This member closes the top of a flying dolly's rectangular frame and carries its battery drum. Datum: its middle, x along it.

It spans 480 mm between two uprights of 40 × 40 × 2 mm tube. A corner block enters each end by 50 mm, with M5 threads 8 and 40 mm from the end, front and back. On top lies the drum's tray, held by four M5 screws from below at x = ±110 and ±150. Underneath hangs a box on two M4 screws at x = ±74, put in from above. Cables pass from drum to box at x = ±30 through 20 mm holes, and single leads enter from below at x = ±130 through 8 mm sleeves. More cables run along the inside to the uprights.

The drum weighs about 10 kg and sees 5 m/s² on top of gravity. Outdoors; twelve a year.

Cables inside and screws on four faces call for a hollow section, and the uprights' own 40 × 40 × 2 mm 6063 tube fits the corner blocks. It is sawn to 480 mm, drilled in a jig and anodised.

The load is 10 × 14.8 = 148 N. At mid-span that makes 18 N m; even on the section weakened by the 20 mm holes it is only 8 MPa.

Screws that clamp one wall need a way in through the other. The tray's have 5.5 mm holes on top and 10 mm access holes below. The box's have 4.5 mm holes below and 8 mm ones on top. The corner blocks' screws pass 5.5 mm holes.

The part in CadQuery (millimetres):

```python
"""Upper cross tube."""

import cadquery as cq

TUBE, WALL = 40, 2
FRAME_WIDTH = 560
FRAME_INNER = FRAME_WIDTH / 2 - TUBE
SPIGOT_SCREWS = (8, 40)
CABLE_HOLE = 20
TRAY_WAY_X = 30
TRAY_SCREWS_X = (-150, -110, 110, 150)
LEAD_HOLE = 8
LEAD_IN_TUBE = 130
LINK_PILLAR = 74
CLEAR = {2: 2.4, 2.5: 2.9, 3: 3.4, 4: 4.5, 5: 5.5, 8: 9}
BOTH = (-1, 1)

FRONT = cq.Workplane("XZ", origin=(0, -TUBE / 2, 0))
TOP = cq.Workplane("XY", origin=(0, 0, TUBE / 2))
BOTTOM = cq.Workplane("XY", origin=(0, 0, -TUBE / 2))


def tube_section(length, size, wall):
    bore = cq.Workplane("XY").box(length, size - 2 * wall, size - 2 * wall)
    return cq.Workplane("XY").box(length, size, size).edges("|X").fillet(1).cut(bore)


def spigot_holes(body, length, ends=BOTH):
    points = [(s * (length / 2 - x), 0) for s in ends for x in SPIGOT_SCREWS]
    return body.copyWorkplane(FRONT).pushPoints(points).circle(CLEAR[5] / 2).cutBlind(-TUBE)


def inside_screws(body, points, m, access):
    """Screws that bear on the top wall from inside, reached through the bottom wall."""
    return (
        body.copyWorkplane(TOP).pushPoints(points).circle(CLEAR[m] / 2).cutBlind(-WALL)
        .copyWorkplane(BOTTOM).pushPoints(points).circle(access / 2).cutBlind(WALL)
    )


tube = tube_section(2 * FRAME_INNER, TUBE, WALL)
tube = spigot_holes(tube, 2 * FRAME_INNER)
tube = inside_screws(tube, [(x, 0) for x in TRAY_SCREWS_X], 5, 10)
tube = (
    tube.copyWorkplane(TOP)
    .pushPoints([(s * TRAY_WAY_X, 0) for s in BOTH]).circle(CABLE_HOLE / 2).cutBlind(-TUBE)
    .pushPoints([(s * LINK_PILLAR, 0) for s in BOTH]).circle(8 / 2).cutBlind(-WALL)
    .copyWorkplane(BOTTOM)
    .pushPoints([(s * LINK_PILLAR, 0) for s in BOTH]).circle(CLEAR[4] / 2).cutBlind(WALL)
    .pushPoints([(s * LEAD_IN_TUBE, 0) for s in BOTH]).circle(LEAD_HOLE / 2).cutBlind(WALL)
)

result = tube
```
